This part holds two finger modules of a robotic hand side by side and ties them to the frame. Datum: mounting face, middle plane, height of the motor axes; mm.

- Motors at y ±39.5, each with a 22.15 mm spigot to centre. Four M3 screws per module, from behind: 15 either side of the motor at height 11.5, and 14.7 at −2.5.
- A 1.5 mm lead passes beside each spigot, 6 toward −y and 12.3 up.
- Frame cheeks, inner faces 35 apart: M4 screws 12 behind the face at heights −37 and 4.5; 4 mm dowels at −28 and −4.5.
- Cover rests at height 26: M4 screws at y ±40, 13.6 behind; one M3 at y 0, 4 behind.
- A 16 mm motor end reaches to 18 behind the face at height −34; its socket needs access.
- Behind each module's outer side, stay within 21.5 sideways of the motor axis; below height 6.5, within 21.5 of the point at that height over the axis.
- Each finger: up to 13 N m, bending it backward.
- 40 a year.

Each finger's 13 N m enters 39.5 mm from the middle and leaves through a cheek at 17.5 mm, so the part is twisted between them. A plain 6 mm plate would let the fingertips give. A bar along the top, 9.5 mm high and 18 mm deep, roughly doubles the stiffness in twist and takes the cover's screws.

Below it, two walls 8 mm thick and 18 mm deep run down the tongue. They give the cheeks flat seats and enough depth for M4 threads and dowels. The 19 mm between them leaves room for the motor end and its socket.

I mill it from 6061. Both 22.2 mm pilots are bored in the same set-up as the ribs, because they set the fingers' spacing. The cheeks' threads and dowel holes follow in a jig. A 4 mm notch at each pilot's edge passes the lead.

The plate's lower edge lies at height −12.6, which leaves 1.5 mm under each pilot. At −11.7 only 0.6 mm would be left, which a knock can dent into the spigot's seat. The lower corners have a radius of 13 mm and reach 21.0 mm of the 21.5 mm allowed, so that the shell's 0.3 mm gap round them hides behind the modules too; with 12 mm it would reach 21.7 mm. I ask the lower shell's designer to take the opening for this part 0.9 mm lower as well, with corners 1 mm larger in radius.

CAD program (OpenSCAD, mm):

```openscad
// Bulkhead. The mounting face lies at x = -57 and the motor axes at z = 95; x grows behind that face, toward the hand's front.

$fn = 96;
eps = 0.01;

ROOT_Z = 118;  // height of the root pins
FINGER_X = -80;
FINGER_Y = 39.5;
MODULE = 1.25;
WHEEL_TEETH = 24;
WORM_PITCH_D = 16;
CENTRES = (MODULE * WHEEL_TEETH + WORM_PITCH_D) / 2;
WORM_Z = ROOT_Z - CENTRES;
BASE_REAR = -23;
LEAD_HOLE = [6, -10.7];
LEAD_WAY_D = 4;
LEAD_WAY_R = 12.6;
FINGER_MOUNT = [[15, -11.5], [14.7, -25.5]];  // screws as y, z
MOUNT_SCREW_D = 3.4;
PILOT_D = 22.2;
PILOT_WALL = 1.5;  // metal left under each pilot, so that a knock on the lower edge doesn't dent the seat
FRAME_TOP = 121;
FACE_THREAD = 7.2;
TONGUE_W = 35;
BULKHEAD_X = FINGER_X - BASE_REAR;
BULKHEAD_T = 6;
BULKHEAD_DEEP = 18;
BULKHEAD_BOTTOM = 53;
BULKHEAD_R = 18.2;
BAR_W = 92;
BAR_Z = 111.5;
WALL_T = 8;
CHEEK_SCREWS = [[-45, 58], [-45, 99.5]];  // x, z
CHEEK_SCREW_D = 4;
CHEEK_DOWELS = [[-45, 67], [-45, 90.5]];  // they clock the fingers to the thumb
CHEEK_DOWEL_D = 4;
FINGER_FACE_SCREW = [-43.4, 40];
FACE_SCREW_D = 4;
NOSE_SCREW_X = -53;
SIDES = [1, -1];

LEAD_BEARING = atan2(LEAD_HOLE[0], LEAD_HOLE[1] + CENTRES);
LEAD_WAY = [LEAD_WAY_R * sin(LEAD_BEARING), LEAD_WAY_R * cos(LEAD_BEARING) - CENTRES];

// The children with their twins on the other side of the first coordinate.
module mirrored() {
    children();
    mirror([1, 0, 0]) children();
}

// Extrudes a profile in y and z from the mounting face toward +x.
module from_face(depth) {
    translate([BULKHEAD_X, 0, 0])
        rotate([90, 0, 90])
            linear_extrude(depth) children();
}

// Fills an inner corner that opens toward +x and -y.
module corner_fillet(r) {
    difference() {
        translate([-eps, -r]) square(r + eps);
        translate([r, -r]) circle(r);
    }
    translate([-eps, -eps]) square([r + eps, 2 * eps]);
}

module across(d, x, z, width) {
    translate([x, 0, z])
        rotate([90, 0, 0])
            cylinder(d = d, h = width + 2 * eps, center = true);
}

// A blind thread down from z = 0, with the core hole three pitches deeper.
module tapped(d, pitch, depth) {
    translate([0, 0, -depth]) cylinder(d = d, h = depth + eps);
    translate([0, 0, -depth - 3 * pitch]) cylinder(d = d - pitch, h = depth + 3 * pitch + eps);
}

// In y and z: two ears that hide behind the finger bases, and a tongue between the cheeks.
module bulkhead_outline() {
    low = WORM_Z - PILOT_D / 2 - PILOT_WALL;
    half = FINGER_Y + BULKHEAD_R;
    hull() mirrored() {
        translate([half - 13, low + 13]) circle(13);
        translate([half - 3, FRAME_TOP - 3]) circle(3);
    }
    translate([-TONGUE_W / 2, BULKHEAD_BOTTOM])
        square([TONGUE_W, WORM_Z - BULKHEAD_BOTTOM]);
    mirrored() translate([TONGUE_W / 2, low]) corner_fillet(5.5);
}

// The top bar and the tongue's two walls.
module bulkhead_ribs() {
    translate([-BAR_W / 2, BAR_Z]) square([BAR_W, FRAME_TOP - BAR_Z]);
    mirrored() {
        translate([TONGUE_W / 2 - WALL_T, BULKHEAD_BOTTOM])
            square([WALL_T, FRAME_TOP - BULKHEAD_BOTTOM]);
        translate([TONGUE_W / 2, BAR_Z]) corner_fillet(3.5);
        translate([TONGUE_W / 2 - WALL_T, BAR_Z]) mirror([1, 0, 0]) corner_fillet(3.5);
    }
}

module face_holes() {
    for (s = SIDES) {
        translate([s * FINGER_Y, WORM_Z]) circle(d = PILOT_D);  // centres the plate's spigot
        translate([s * FINGER_Y - LEAD_WAY[0], ROOT_Z + LEAD_WAY[1]]) circle(d = LEAD_WAY_D);
        for (at = FINGER_MOUNT, side = SIDES)
            translate([s * FINGER_Y + side * at[0], ROOT_Z + at[1]]) circle(d = MOUNT_SCREW_D);
    }
}

// Threads and dowel holes for the cheeks, through both walls.
module cheek_holes() {
    for (at = CHEEK_SCREWS) across(CHEEK_SCREW_D, at[0], at[1], TONGUE_W);
    for (at = CHEEK_DOWELS) across(CHEEK_DOWEL_D, at[0], at[1], TONGUE_W);
}

difference() {
    union() {
        from_face(BULKHEAD_T) bulkhead_outline();
        from_face(BULKHEAD_DEEP) bulkhead_ribs();
    }
    translate([-eps, 0, 0]) from_face(BULKHEAD_T + 2 * eps) face_holes();
    cheek_holes();
    for (s = SIDES)
        translate([FINGER_FACE_SCREW[0], s * FINGER_FACE_SCREW[1], BAR_Z - eps])
            cylinder(d = FACE_SCREW_D, h = FRAME_TOP - BAR_Z + 2 * eps);
    translate([NOSE_SCREW_X, 0, FRAME_TOP]) tapped(3, 0.5, FACE_THREAD);
}
```
